Mincers and slicers plug into a round outlet on a mixer's nose, and the cook clamps their 22 mm shank there by hand with this part. The outlet is 47 mm across with a 22 mm bore, and an M6 thread runs radially through its side; the mixer's face lies 11 mm behind the thread's axis. A pin on the accessory takes the driving torque, so the clamp only has to stop the shank from sliding out or rattling. It must leave the bore free when backed off, come out for cleaning, stand up to wet, greasy fingers and washing, and be supplied for 4,000 mixers a year.

Grip and reach decide this one. The head is 21 mm across and 8.5 mm long, which stays within the 11 mm to the mixer's face, and has 40 fine flutes for greasy fingers.

The outlet's wall is (47 − 22) / 2 = 12.5 mm thick. The M6 thread is 13.5 mm long, so when the tip touches a full-size shank the wall is threaded over its whole depth. Behind the thread come a 2 mm undercut, 4.5 mm across, where the threading tool runs out, and a 13 mm neck that keeps the head off the outlet. With the tip on the shank, the neck is still 3 mm from the outlet's side, so the screw always clamps before it bottoms.

I turn it from stainless 303, which resists washing and machines freely, with all diameters cut from one bar and the ends chamfered.

The model, in CadQuery:

```python
"""Thumb screw."""

import math

import cadquery as cq

THUMB_D = 21
THUMB_HEAD = 19.5
FLUTES = 40
EDGE = 0.5

# The half section of the shaft from z = 0, with its ends chamfered.
THUMB_SCREW = [
    (0, 0),
    (6 / 2 - EDGE, 0),
    (6 / 2, EDGE),
    (6 / 2, 13.5),
    (4.5 / 2, 13.5),
    (4.5 / 2, 15.5),
    (13 / 2, 15.5),
    (13 / 2, THUMB_HEAD),
    (THUMB_D / 2, THUMB_HEAD),
    (THUMB_D / 2, 28 - EDGE),
    (THUMB_D / 2 - EDGE, 28),
    (0, 28),
]

screw = cq.Workplane("XZ").polyline(THUMB_SCREW).close().revolve(360, (0, 0, 0), (0, 1, 0))

# Square flutes, each with a corner towards the axis
flutes = (
    cq.Workplane("XY", origin=(0, 0, THUMB_HEAD))
    .polarArray(THUMB_D / 2 + 0.2, 0, 360, FLUTES)
    .polygon(4, 0.85 * math.sqrt(2))
    .extrude(9)
)

result = screw.cut(flutes)
```
